- Rigid back half of a handheld tester. It carries a removable module and a battery.
- Datum: depth back from the seam, height from the foot end, x from the middle.
- Front half: M3 threads at x/height 47.5/38, 54/181 and 40/242, both sides. A board lies between, its back at depth 4.
- Module: tongue 90.9 mm wide, reaching in to depth 12.3; wings rest at depth 21; foot end at height 97.8. It slides up 22 mm to leave.
- Module lips: 1.6 mm proud of the tongue, heights 143 to 156, rear faces at depth 18.6. They must be held from behind.
- Latches at x 54.5, height 192: 4 mm shafts with 1.5 x 8 mm cross pins, entering upright, turned 90 degrees, then pulled back by 13 N.
- Battery: 75 x 68 x 20 mm, centred at height 50.5.
- Battery door: two hooks at x 40, height 34, which go in 11 mm lower and slide up; one M3 screw in the middle at height 90.
- Docking plug on the board: 32 mm wide, heights 89 to 107, rising to depth 28.
- Socket bezels, from the seam to depth 20: heights 21 to 70 on the left (x negative), 21 to 76 on the right.
- Strap: 3 mm steel pins at x/height 51.1/11.4 and 55.1/247.1, both sides, reaching in to depth 14.
- A 2 mm rubber skin is moulded over the outside.
- 100 N may pull the module backwards at x 58, height 275.
- Side slides in the mould aren't available.
- 4,000 a year.

I mould it in flame-retardant PC-ABS with 2.2 mm walls, since one piece must form bay, ledges and battery well.

The bay's floor lies at depth 12, 0.3 mm from the tongue, and its ledges at depth 21 take the wings. Two ribs, 25 mm long, reach 1.8 mm inward over the lips with 0.2 mm of play. Their undersides would need slides, so I open windows beneath them and let the core rise through. The price is a weaker backing for the ribs, which the corner pull must prove.

Each keyhole is a 4.6 mm hole with a 2.4 x 9 mm upright slot. Across it runs a groove 0.8 mm deep with 45 degree flanks, where the spring holds the turned pin.

The well is 76 x 69 mm, with two finger scoops at its upper end. The screws sit in 6.2 mm bores, with 2.5 mm of plastic under their heads.

The part in FreeCAD (millimetres):

```python
"""Rear shell. x and z are the brief's x and height; y runs backward and is 20 at the seam, so the brief's depth is y - 20."""

import FreeCAD as App
import Part
from FreeCAD import Vector
from math import cos, radians, sin, sqrt, tan


def pair(x, z):
    return [(-x, z), (x, z)]


SEAM, WAIST = 20, 155
SKIN, WALL, DRAFT = 2, 2.2, 1  # rubber skin on a rigid wall
MID, INNER = SKIN + WALL / 2, SKIN + WALL
LEAN = tan(radians(DRAFT))
GIRTH = (SEAM, 58.4, 66.65, 63, 0, 258.5, 4.5, 4.5, 13)
SHOULDER = (44, 57.5, 65.8, 62, 1.5, 256, 4.5, 4.5, 12)
HUMP = (64, 45, 47.5, 46, 13, 245, 1, 1, 7)
LIP_H = 2.5
FOOT_SCREWS, LEDGE_SCREWS, HEAD_SCREWS = pair(47.5, 38), pair(54, 181), pair(40, 242)
CASE_SCREWS = FOOT_SCREWS + LEDGE_SCREWS + HEAD_SCREWS
INSERT_D, INSERT_L, BOSS_D, CLEAR_D, BORE_D = 4, 5, 8, 3.4, 6.2  # M3
STRAP_EYES = [(46.5, 16, -45, 18), (50.5, 242.5, 45, 238.5)]  # centre of the corner, its direction, z of the guard wall
EYE_H = 9
STRAP_PIN_D, STRAP_PIN_L, STRAP_PIN_Y, STRAP_PIN_R = 3, 18, 16, 6.5  # a steel pin behind each eye's bar carries the strap, seated in both shells
STRAP_PINS = [p for x, z, a, _ in STRAP_EYES for p in pair(x + STRAP_PIN_R * cos(radians(a)), z + STRAP_PIN_R * sin(radians(a)))]
BOARD_T = 1.6
MAIN_Y = 22.4
MAIN_TOP = MAIN_Y + BOARD_T
SOCKET_EDGE = 52.5
BEZEL_X, BEZEL_T, BEZEL_H = SOCKET_EDGE + 0.2, 1.5, 20
BEZELS = {-1: (21, 70), 1: (21, 76)}  # z from and to on each side
BATTERY_LEAD = (-22, 70)
BAY_Z, BAY_Y, LEDGE_Y, BAY_X = 98, 32, 41, 47.5
BAY = [(42.5, BAY_Y), (BAY_X - 0.2, 36), (BAY_X, LEDGE_Y), (80, LEDGE_Y), (80, 80)]
STEP_Z, STEP_W = 196, 2.5  # the bay widens above the keyholes
RIB_X, RIB_Y, RIB_Z, RIB_L, RIB_RAMP = 45.7, LEDGE_Y - WALL, 147.5, 25, 4
MARK_X = 56
MARKS = (119.5, 134.5)
LATCHES = pair(54.5, 192)
DOCK_W, DOCK_Y, DOCK_Z0, DOCK_Z1 = 32, 44, 89, 107  # a 20-way plug, wired the maker's own way
BATTERY, BATTERY_Z, WELL_Y = (75, 68, 20), 50.5, 40.3
SCOOPS, SCOOP, SCOOP_Y = pair(28, 87.5), (18, 14), 48  # room for two fingers at the pack's upper end
DOOR_X = 42
DOOR_SCREW = (0, 90)
DOOR_SEAT = HUMP[0] - 3.2
TAB_X, TAB_Y, TAB_Z, TAB_W, DOOR_SLIDE = 40, HUMP[0] - INNER - 0.2, 34, 10, 11  # the door's two hooks slide up under the shell
PRESS = 1.2
DETENT = 0.8
SHAFT_D = 4
PIN_D, PIN_L = 1.5, 8  # spring pin to ISO 8752


def mirrored(half):
    return half + [(-u, v) for u, v in reversed(half)]


def polygon(points, y):
    points = [Vector(x, y, z) for x, z in points]
    return Part.makePolygon(points + points[:1])


def rounded(w, h, r, y):
    """A rectangle at y with rounded corners."""
    u, v, c = w / 2, h / 2, r * (1 - cos(radians(45)))
    half = [(u - r, -v), (u - c, c - v), (u, r - v), (u, v - r), (u - c, v - c), (u - r, v)]
    points = [Vector(x, y, z) for x, z in mirrored(half)]
    edges = []
    for i in range(0, 12, 3):
        edges.append(Part.LineSegment(points[i - 1], points[i]).toShape())
        edges.append(Part.Arc(points[i], points[i + 1], points[i + 2]).toShape())
    return Part.Wire(edges)


def drafted(places, section, y0, y1, draft):
    """A solid from y0 to y1 at each place; section(y, grow) draws its outline at y, widened by grow."""
    if draft:
        end = section(y1, -abs(y0 - y1) * tan(radians(draft)))
        solid = Part.makeLoft([section(y0, 0), end], True, True)
    else:
        solid = Part.Face(section(y0, 0)).extrude(Vector(0, y1 - y0, 0))
    return Part.makeCompound([solid.translated(Vector(x, 0, z)) for x, z in places])


def block(places, w, h, y0, y1, draft=0, r=0):
    def section(y, grow):
        if r:
            return rounded(w + 2 * grow, h + 2 * grow, r + grow, y)
        u, v = w / 2 + grow, h / 2 + grow
        return polygon([(-u, -v), (u, -v), (u, v), (-u, v)], y)

    return drafted(places, section, y0, y1, draft)


def post(places, d, y0, y1, draft=0):
    def section(y, grow):
        return Part.Wire(Part.makeCircle(d / 2 + grow, Vector(0, y, 0), Vector(0, 1, 0)))

    return drafted(places, section, y0, y1, draft)


def corner(a, b, r):
    """Start, middle and end of the arc that rounds the corner between circles a and b, counterclockwise in x and z."""
    along = b.Center - a.Center
    d = along.Length
    along.normalize()
    ra, rb = a.Radius - r, b.Radius - r
    u = (d**2 + ra**2 - rb**2) / (2 * d)
    centre = a.Center + along * u + Vector(-along.z, 0, along.x) * sqrt(ra**2 - u**2)
    start = (centre - a.Center).normalize()
    end = (centre - b.Center).normalize()
    middle = (start + end).normalize()
    return [centre + start * r, centre + middle * r, centre + end * r]


def outline(row, inset=0, deeper=0):
    y, foot, waist, head, z0, z1, bow0, bow1, r = row
    y = y + deeper
    foot, waist, head, z0, z1 = foot - inset, waist - inset, head - inset, z0 + inset, z1 - inset
    bottom = Part.Circle(Vector(-foot, y, z0 + bow0), Vector(0, y, z0), Vector(foot, y, z0 + bow0))
    side = Part.Circle(Vector(foot, y, z0 + bow0), Vector(waist, y, WAIST), Vector(head, y, z1 - bow1))
    top = Part.Circle(Vector(head, y, z1 - bow1), Vector(0, y, z1), Vector(-head, y, z1 - bow1))
    half = corner(bottom, side, r - inset) + [Vector(waist, y, WAIST)] + corner(side, top, r - inset)
    other = [Vector(-p.x, p.y, p.z) for p in reversed(half)]
    points = [Vector(0, y, z0)] + half + [Vector(0, y, z1)] + other
    return Part.Wire([Part.Arc(points[i], points[i + 1], points[i + 2]).toShape() for i in range(-1, 15, 2)])


def bay(t=0):
    z = BAY_Z - t
    stations = ((0, 0), (STEP_Z - 0.4 * t, 0), (STEP_Z + STEP_W - 0.4 * t, STEP_W), (300, STEP_W))
    sections = []
    for at, wider in stations:
        points = [Vector(x, y, at) for x, y in mirrored([(x + wider, y) for x, y in BAY])]
        wire = Part.makePolygon(points + points[:1])
        sections.append(wire.makeOffset2D(t, 2) if t else wire)
    corners = [(0, z + BAY_Y * LEAN), (100, z - (100 - BAY_Y) * LEAN), (100, 290), (0, 290)]
    points = [Vector(-100, y, height) for y, height in corners]
    side = Part.Face(Part.makePolygon(points + points[:1])).extrude(Vector(200, 0, 0))
    return Part.makeLoft(sections, True, True).common(side)


def rear_body(t, past=0):
    sections = [outline(GIRTH, t), outline(SHOULDER, t, -0.4 * t), outline(HUMP, t / 2, -t)]
    if past:
        sections = [outline(GIRTH, t, -past)] + sections
    return Part.makeLoft(sections, True, True)


def rear_core(t, past=0):
    """The rigid rear shell's solid form, with the module bay and the battery well sunk in it."""
    t_wall = t - SKIN
    return (
        rear_body(t, past)
        .cut(bay(t_wall))
        .cut(block([(0, BATTERY_Z)], BATTERY[0] + 1 + 2 * t_wall, BATTERY[1] + 1 + 2 * t_wall, WELL_Y - t_wall, 70, -DRAFT, 1 + t_wall))
        .cut(block(SCOOPS, SCOOP[0] + 2 * t_wall, SCOOP[1] + 2 * t_wall, SCOOP_Y - t_wall, 70, -DRAFT, 3 + t_wall))
    )


def seam_ring(outer, inner, height):
    along = Vector(0, height, 0)
    ring = Part.Face(outline(GIRTH, outer)).extrude(along)
    return ring.cut(Part.Face(outline(GIRTH, inner)).extrude(along))


def side_openings(gap=0.5):
    """Notches at the seam: one for each socket bezel, and two at each corner, round the bar of a strap eye."""
    eye = block([(11.5, -3.5), (11.5, 3.5)], 8.5, 3, SEAM, SEAM + EYE_H, DRAFT)
    notches = [
        eye.rotated(Vector(0, 0, 0), Vector(0, -1, 0), a).translated(Vector(s * x, 0, z))
        for x, z, angle, _ in STRAP_EYES
        for s, a in ((1, angle), (-1, 180 - angle))
    ]
    for s, (z0, z1) in BEZELS.items():
        notches.append(
            block([(s * (BEZEL_X + 10), (z0 + z1) / 2)], 19, z1 - z0 + 2 * gap, SEAM, SEAM + BEZEL_H + 0.2, DRAFT)
        )
    return Part.makeCompound(notches)


def strap_wall(x, z, s, y):
    """Walls that shut a strap eye off from the inside, on both sides of the shell."""
    def section(at, grow):
        half, end, leg = 0.65 + grow, 20 + grow, 19.35 + grow
        points = [(-half, -half), (end, -half), (end, half), (half, half), (half, leg), (-half, leg)]
        return polygon([(x - 2 + u, z + s * v) for u, v in points], at)

    wall = drafted([(0, 0)], section, SEAM, y, -0.75)
    return wall.fuse(wall.mirror(Vector(0, 0, 0), Vector(1, 0, 0)))


def keyholes(y0, y1, d, draft=0):
    """A latch passes these with its cross pin upright."""
    return post(LATCHES, d, y0, y1).fuse(block(LATCHES, PIN_D + 0.9, PIN_L + 1, y0, y1, draft))


def rear_windows():
    """Openings through which the mould's core rises: under each rib, and for the docking plug."""
    return block(pair(RIB_X + 2.5, RIB_Z), 5, RIB_L, LEDGE_Y - WALL, BAY_Y - WALL - 1, -DRAFT).fuse(
        block([(0, (DOCK_Z0 + DOCK_Z1) / 2)], DOCK_W + 0.6, DOCK_Z1 - DOCK_Z0 + 0.6, DOCK_Y + 4.3, BAY_Y - WALL - 1, -DRAFT)
    )


def tab_slots():
    """Wide where the door's hooks go in, narrow where they hold."""
    return block(pair(DOOR_X - 2.5, TAB_Z - DOOR_SLIDE), 5, TAB_W + 1, TAB_Y - 2.5, HUMP[0], -0.7).fuse(
        block(pair(TAB_X - 1.7, TAB_Z - 1), 4, TAB_W + 3, TAB_Y - 2.5, HUMP[0], -0.7)
    )


def tab_rooms():
    return block(pair(TAB_X + 1.15, TAB_Z - 1), 1.7, TAB_W + 3, HUMP[0] - INNER, WELL_Y - 3, -0.7)


def screw_bores():
    return post(CASE_SCREWS, BORE_D, MAIN_TOP + 2.5, 70, -DRAFT)


def make_rear_shell():
    shell = post(CASE_SCREWS, BORE_D + 2.8, MAIN_TOP, 70, -DRAFT)
    shell = shell.fuse(post([DOOR_SCREW], BOSS_D - 0.4, DOOR_SEAT - INSERT_L - 2.5, 70, -DRAFT))
    for x, _, angle, z in STRAP_EYES:
        shell = shell.fuse(strap_wall(x, z, 1 if angle > 0 else -1, 60))
    shell = shell.fuse(post(STRAP_PINS, STRAP_PIN_D + 2.8, SEAM + EYE_H, 60, -DRAFT))
    for s, (z0, z1) in BEZELS.items():  # these ribs keep the bezel's flange in
        shell = shell.fuse(
            block([(s * (BEZEL_X + BEZEL_T + 6.4), z) for z in (z0 - 1.2, z1 + 1.2)], 12, 1.3, SEAM, 60, -0.5)
        )
    shell = shell.fuse(post(LATCHES, PIN_L + 3, LEDGE_Y - WALL - DETENT, LEDGE_Y))  # each cross pin clicks into a groove with 45 degree flanks
    shell = shell.cut(block(LATCHES, PIN_L + 1, PIN_D / 2, LEDGE_Y - WALL, LEDGE_Y - WALL - PRESS, -45))
    shell = shell.common(rear_core(MID))
    shell = shell.fuse(rear_core(SKIN).cut(rear_core(INNER, 1)))

    z0, z1 = RIB_Z - RIB_L / 2, RIB_Z + RIB_L / 2
    points = [(RIB_X, z0), (RIB_X + 3, z0), (RIB_X + 3, z1), (BAY_X + 0.3, z1), (RIB_X, z1 - RIB_RAMP)]
    rib = Part.Face(polygon(points, RIB_Y)).extrude(Vector(0, LEDGE_Y - RIB_Y, 0))
    shell = shell.fuse(rib).fuse(rib.mirror(Vector(0, 0, 0), Vector(1, 0, 0)))

    shell = shell.cut(post(STRAP_PINS, STRAP_PIN_D + 0.04, STRAP_PIN_Y + STRAP_PIN_L + 0.2, SEAM, -0.5))
    shell = shell.cut(post(STRAP_PINS, 2.2, SEAM + EYE_H, RIB_Y, DRAFT))
    for tool in (seam_ring(INNER - 1.1, INNER + 0.6, LIP_H + 0.2), side_openings(), rear_windows(), tab_slots(), tab_rooms(), screw_bores()):
        shell = shell.cut(tool)
    shell = shell.cut(post(CASE_SCREWS, CLEAR_D, MAIN_TOP, BAY_Y))
    shell = shell.cut(block([(0, DOOR_SCREW[1] - DOOR_SLIDE / 2)], 11.4, 11.4 + DOOR_SLIDE, DOOR_SEAT, 70, r=5.6))
    shell = shell.cut(post([DOOR_SCREW], INSERT_D, DOOR_SEAT, DOOR_SEAT - INSERT_L - 1))
    shell = shell.cut(block([BATTERY_LEAD], 28, 22, WELL_Y - 3, WELL_Y + 1, r=2))  # finger and thumb reach the battery's plug
    shell = shell.cut(keyholes(LEDGE_Y - WALL - DETENT, LEDGE_Y, SHAFT_D + 0.6))
    shell = shell.cut(block([(0, 206.5)], 49, 69, BAY_Y, BAY_Y - 0.3, r=2))  # label recess

    # docking marks
    half, height = 5.5 / 2, (3.6**2 - (5.5 / 2) ** 2) ** 0.5
    for z, s in zip(MARKS, (-1, 1)):
        shell = shell.cut(block(pair(MARK_X, z), 13, 0.8, LEDGE_Y, LEDGE_Y - 0.3))
        for x, mid in pair(MARK_X, z + 2.6 * s):
            base, tip = mid + s * height / 3, mid - s * height * 2 / 3
            arrow = Part.Face(polygon([(x - half, base), (x + half, base), (x, tip)], LEDGE_Y)).extrude(Vector(0, -0.3, 0))
            shell = shell.cut(arrow)
    return shell.removeSplitter()


result = make_rear_shell()
Part.show(result)
```
